A long tubular shaft drives each wrist axis of a painting robot, and its front end needs a solid piece that a coupling can grip. Take the tube's end face as the datum.

The tube is 28 mm outside and 24 mm inside, of weldable mild steel. The bought clamp coupling has a 14 mm bore and reaches from 7 to 57 mm ahead of the datum. The shaft that it joins comes in from the front as far as 33 mm, and the two must not touch.

The torque is 25 Nm at most, reversing, at up to about 750 rpm. The shaft lies in an open forearm, where some paint mist gets in. The piece stays in the tube for life. Yearly need: 450.

The stub is turned from S235, because it is welded into a tube of mild steel and the load is small. In the 14 mm journal 25 Nm makes 16 × 25,000 / (π × 13.98³) = 47 MPa of shear, about a third of what S235 bears before it yields.

A spigot of 23.9 mm, 10 mm long, centres the stub in the tube before welding. A collar of the tube's own 28 mm gives the weld two equal edges. It is 6 mm thick and ends 1 mm short of the coupling.

The journal is 13.98 mm, so the open coupling slides on and then closes on it. It ends at 31 mm, which gives 24 mm of grip and leaves 2 mm to the other shaft. A 0.8 mm radius eases the corner at the collar, where the section changes most.

CAD program (build123d, mm):

```python
"""Shaft stub."""

import math
from build123d import *

LEAD_IN = 0.5
SHAFT_TO = 1080
SHAFT_OD = 28
SHAFT_ID = 24
SHAFT_END = 14
COUPLING_SPIGOT = 10
CLAMP_COUPLING = (34, 50)


def corners(points):
    """A closed outline as (start, middle of an arc or None, end). A third number chamfers its corner, or rounds it if negative."""
    turns = []
    for before, at, after in zip([points[-1], *points], points, [*points[1:], points[0]]):
        p, size = Vector(*at[:2]), at[2] if len(at) > 2 else 0
        u, v = (Vector(*before[:2]) - p).normalized(), (Vector(*after[:2]) - p).normalized()
        half = math.radians(u.get_angle(v)) / 2
        back = size if size >= 0 else -size / math.tan(half)
        middle = p + (u + v).normalized() * (size - size / math.sin(half)) if size < 0 else None
        turns.append((p + u * back, middle, p + v * back))
    steps = [s for turn, following in zip(turns, [*turns[1:], turns[0]]) for s in (turn, (turn[2], None, following[0]))]
    return [s for s in steps if (s[0] - s[2]).length > 1e-6]


def outline(points, plane=Plane.XY):
    return plane * Face(Wire([Edge.make_three_point_arc(a, m, b) if m else Edge.make_line(a, b) for a, m, b in corners(points)]))


def section(points):
    """The half section (radius, z) of a turned piece."""
    return outline(points, Plane.XZ)


PINION_END = SHAFT_TO - 24
STUB_FROM = SHAFT_TO - CLAMP_COUPLING[1] - 7


def stub_section():
    """Welded into the drive tube's front end."""
    spigot, r, tip = SHAFT_ID / 2 - 0.05, SHAFT_END / 2 - 0.01, PINION_END - 2 - STUB_FROM
    return [(0, -COUPLING_SPIGOT), (spigot, -COUPLING_SPIGOT, LEAD_IN), (spigot, 0), (SHAFT_OD / 2, 0), (SHAFT_OD / 2, 6, LEAD_IN), (r, 6, -0.8), (r, tip, 1), (0, tip)]


points = stub_section()

with BuildPart() as piece:
    revolve(section(points), Axis.Z)

result = piece.part
```
